Each end of the table axis needs a plate that closes the rail channel and stops a runaway table. We build 400 a year, and one design should serve both ends. Heights are from the rails' seat, sideways sizes from the channel's middle.

The channel is 148 wide, has M5 threads at ±67, 7 below the seat, and ends 10 mm short of the base. The plate's outer face must be flush with the base's end, and nothing may stand out there.

A rubber buffer with an M4 stud sits inside, 20 to one side and 31 up; the table can hit it with about 700 N. At the front, the belt's tensioner has an M4 thread at the middle, 11 below the seat, and must be drawn from outside. The console there has M4 threads at ±24, 4 up. A sheet cover has its underside 43.5 up, and 3.4 mm holes in its end flaps at ±50, 34 up.

The buffer sets the strength. Its 700 N acts 31 mm above the seat, and the plate tips about its lower edge, 18 mm below. The two M5 screws lie 11 mm above that edge, so together they take 700 × 49 / 11 = 3,120 N. The buffer sits 20 mm off the middle, so the nearer screw takes up to 87 / 134 of that, about 2,025 N, or 143 MPa on 14.2 mm². At the screws, with their counterbores taken off the width, the plate itself sees 700 × 38 / (129 × 10² / 6) = 12 MPa. It also bends crosswise between the screws, 134 mm apart: at the buffer's hole that makes 700 × 87 × 47 / 134 / (56 × 10² / 6) = 23 MPa, far below the 240 MPa at which 6061-T6 yields.

It is milled from 6061-T6 plate, 148 × 60 × 10 mm, and powder coated. The M5 heads and the tension screw's head lie in 6 mm deep counterbores, which keeps the outer face flush. The top edge ends 42 mm up, 1.5 mm under the cover.

The cover's M3 screws and the buffer's M4 stud are threaded straight into the 10 mm. Clearance holes at ±24 let screws reach the console from inside. All holes are in every plate, so the same piece fits front and rear.

The part in build123d (millimetres):

```python
"""Y end plate."""

import math
from collections import defaultdict
from build123d import *

CLEAR = {2: 2.4, 3: 3.4, 4: 4.5, 5: 5.5, 6: 6.6, 8: 9}  # ISO 273, medium
RECESS = {3: 6.2, 4: 7.8, 5: 9.5, 6: 11}  # counterbores for ISO 4762 heads
THIN = 1.5
PX = (1, 0, 0)
CUT = Mode.SUBTRACT


def grid(firsts, seconds):
    return [(a, b) for a in firsts for b in seconds]


def pair(half, middle=0):
    return [middle - half, middle + half]


TENSIONER_T = 10
END_T = 10
WEB = 6
CHANNEL_W = 74
Y_PORTS = grid(pair(67), [-7])
Y_BUFFER = (20, 31)
CONSOLE_TIES = grid(pair(24), [4])
STRIP_TOP = 45
STRIP_SCREWS = grid(pair(50), [34])


def at_x(x, spots):
    return [(x, y, z) for y, z in spots]


def rods(points, way, d, length, mode=Mode.ADD):
    add([Solid.make_cylinder(d / 2, length, Plane(p, z_dir=way)) for p in points], mode=mode)


def holes(points, way, d, depth):
    rods(points, way, d, depth, CUT)


def outline(corners, radius=0):
    """A sketch through corners (u, v) or (u, v, radius)."""
    with BuildSketch() as sketch:
        ring = [c[:2] for c in corners]
        area = sum(a[0] * b[1] - a[1] * b[0] for a, b in zip(ring, ring[1:] + ring[:1]))
        Polygon(*(ring if area > 0 else ring[::-1]), align=None)
        rounds = defaultdict(list)
        for c in corners:
            rounds[c[2] if len(c) > 2 else radius].append(c[:2])
        for r, spots in rounds.items():
            if r:
                fillet([v for v in sketch.vertices() if any(math.dist((v.X, v.Y), s) < 1e-6 for s in spots)], r)
    return sketch.sketch


def oblong(us, vs, radius=0):
    return outline([(us[0], vs[0]), (us[1], vs[0]), (us[1], vs[1]), (us[0], vs[1])], radius)


def along_x(sketch, xs, mode=Mode.ADD):
    """Extrudes a sketch in (y, z)."""
    extrude(Plane.YZ.offset(xs[0]) * sketch, xs[1] - xs[0], dir=PX, mode=mode)


def counterbored(points, way, m, depth, sink):
    holes(points, way, CLEAR[m], depth)
    holes(points, way, RECESS[m], sink)


with BuildPart() as plate:
    along_x(oblong(pair(CHANNEL_W), (-18, STRIP_TOP - 2 * THIN)), (-END_T, 0))
    counterbored(at_x(-END_T, Y_PORTS), PX, 5, END_T, 6)
    counterbored([(-END_T, 0, -WEB - TENSIONER_T / 2)], PX, 4, END_T, 6)
    holes(at_x(-END_T, CONSOLE_TIES), PX, CLEAR[4], END_T)
    holes(at_x(-END_T, STRIP_SCREWS), PX, 3, END_T)
    holes([(-END_T, *Y_BUFFER)], PX, 4, END_T)

result = plate.part
```
